Design the worm for a small gear drive, 120,000 a year. It sits on a brushed motor's 2.3 mm shaft and turns a nylon wheel in grease at up to 9,000 rpm, both ways.

Zero is the point on the axis opposite the wheel's axis; plus is away from the motor. The shaft's tip is at -6.8 mm, and the motor's front boss ends at -16.8 mm. The wheel has 28 right-hand helical teeth, module 1, 20 degrees, 7.2 degrees helix, 5 mm wide, with its axis 18.2 mm away. A 623 ball bearing, 3 x 10 x 4 mm, lies in a fixed seat from 12 to 16 mm; its inner ring is 5.2 mm outside. From 9.6 mm on, the way through the seat is 6.8 mm wide, and it ends at 18.4 mm.

Motor torque peaks at 25 mN m. The wheel pushes along the axis with 29 N, in either direction, and the motor's own bearings shouldn't take that.

Thread, bore and journal must run true to each other at 9,000 rpm, so the worm is turned from free-cutting steel bar in one chucking.

The thread is single start and right hand, on an 8 mm pitch diameter, 10 mm over the tips. It is 12 mm long. The teeth touch it only within about 1 / tan 20° = 2.7 mm of the middle, so both ends have room to spare.

On the motor side a 5.4 mm shank takes the shaft. The bore's first 4.5 mm is 2.35 mm wide and guides the shaft; behind it 2.28 mm gives the press fit, over about 4.7 mm of the shaft. The short press keeps the pressing force down.

At the other end a 4.8 mm neck makes a shoulder at 12 mm that touches only the bearing's inner ring. The journal is 2.97 mm, so the bearing slides on and is bonded. Beyond it a 1.9 mm groove holds a clip, so shoulder and clip pass the 29 N into the bearing both ways. The worm ends at 18 mm, inside the seat's room.

CAD program (build123d, mm):

```python
"""Worm. One start, right hand; z runs from the mesh point toward the tip. It is pressed on with the shaft's far end supported."""

import math
from build123d import *

DRAFT = 0.6
MODULE = 1
PRESSURE_ANGLE = 20
WORM_PITCH_D, WORM_SHANK, WORM_NECK = 8, 5.4, 4.8
HELIX = math.degrees(math.asin(MODULE / WORM_PITCH_D))
WORM_LEAD = math.pi * MODULE / math.cos(math.radians(HELIX))
WORM_START, WORM_THREAD, WORM_SHOULDER, WORM_END, WORM_CHAMFER = -16, 6, 12, 18, 0.3
WORM_BORE, WORM_BORE_L, WORM_DRILL, WORM_DRILL_POINT = 2.28, 10.5, 2.15, 1.25
WORM_MOUTH, WORM_MOUTH_L = 2.35, 4.5  # guides the shaft, and keeps the pressed length short
TIP_D = 3
TIP_B = 4
WORM_JOURNAL = TIP_D - 0.03
CLIP_GROOVE = 1.9
CLIP_GROOVE_W = 0.55
STANDING = (Align.CENTER, Align.CENTER, Align.MIN)
CUT = Mode.SUBTRACT


def lean(height, angle=DRAFT):
    return abs(height) * math.tan(math.radians(angle))


def posts(points, root, tip, diameter, angle=DRAFT, mode=Mode.ADD):
    """Round bosses, or cored holes, of that diameter at the tip and wider at the root."""
    wide, narrow = diameter / 2 + lean(tip - root, angle), diameter / 2
    with Locations(*[(x, y, min(root, tip)) for x, y in points]):
        if angle:
            Cone(*((wide, narrow) if tip > root else (narrow, wide)), abs(tip - root), align=STANDING, mode=mode)
        else:
            Cylinder(narrow, abs(tip - root), align=STANDING, mode=mode)


def holes(points, mouth, end, diameter):
    posts(points, mouth, end, diameter, 0, CUT)


def turned(profile, mode=Mode.ADD):
    """Revolves a closed profile of (radius, z) corners about the z axis; a third number rounds that corner."""
    revolve(Plane.XZ * outline(profile), Axis.Z, mode=mode)


def outline(corners, radius=0):
    with BuildSketch() as sketch:
        with BuildLine():
            Polyline(*[corner[:2] for corner in corners], close=True)
        make_face()
        for x, y, *rounding in corners:
            if rounding or radius:
                fillet(sketch.vertices().sort_by_distance((x, y, 0))[0], rounding[0] if rounding else radius)
    return sketch.sketch


CENTRE = [(0, 0)]

tip_r, root_r, shank_r = WORM_PITCH_D / 2 + MODULE, WORM_PITCH_D / 2 - 1.25 * MODULE, WORM_SHANK / 2
journal_r, drill_r, floor, clip = WORM_JOURNAL / 2, WORM_DRILL / 2, WORM_START + WORM_BORE_L, WORM_SHOULDER + TIP_B
flank = [(r, WORM_LEAD / 4 + (r - WORM_PITCH_D / 2) * math.tan(math.radians(PRESSURE_ANGLE))) for r in (root_r, tip_r + 0.2)]
with BuildPart() as groove:
    with BuildLine() as path:
        Helix(WORM_LEAD, WORM_LEAD, WORM_PITCH_D / 2)
    sweep(Plane.XZ * outline(flank + [(r, -z) for r, z in flank[::-1]]), path.line, is_frenet=True)
with BuildPart() as worm:
    turned([(0, WORM_START), (shank_r - WORM_CHAMFER, WORM_START), (shank_r, WORM_START + WORM_CHAMFER), (shank_r, -WORM_THREAD), (tip_r, -WORM_THREAD), (tip_r, WORM_THREAD), (WORM_NECK / 2, WORM_THREAD),
            (WORM_NECK / 2, WORM_SHOULDER), (journal_r, WORM_SHOULDER), (journal_r, clip), (CLIP_GROOVE / 2, clip), (CLIP_GROOVE / 2, clip + CLIP_GROOVE_W), (journal_r, clip + CLIP_GROOVE_W),
            (journal_r, WORM_END - WORM_CHAMFER), (journal_r - WORM_CHAMFER, WORM_END), (0, WORM_END)])
    for turn in range(-math.ceil(WORM_THREAD / WORM_LEAD) - 1, math.ceil(WORM_THREAD / WORM_LEAD) + 1):
        add(Pos(0, 0, turn * WORM_LEAD) * groove.part, mode=CUT)
    turned([(0, WORM_START), (drill_r, WORM_START), (drill_r, floor + 0.6), (0, floor + WORM_DRILL_POINT)], CUT)
    holes(CENTRE, WORM_START, floor, WORM_BORE)
    holes(CENTRE, WORM_START, WORM_START + WORM_MOUTH_L, WORM_MOUTH)
    posts(CENTRE, WORM_START, WORM_START + WORM_CHAMFER, WORM_MOUTH, 45, CUT)

result = worm.part
```
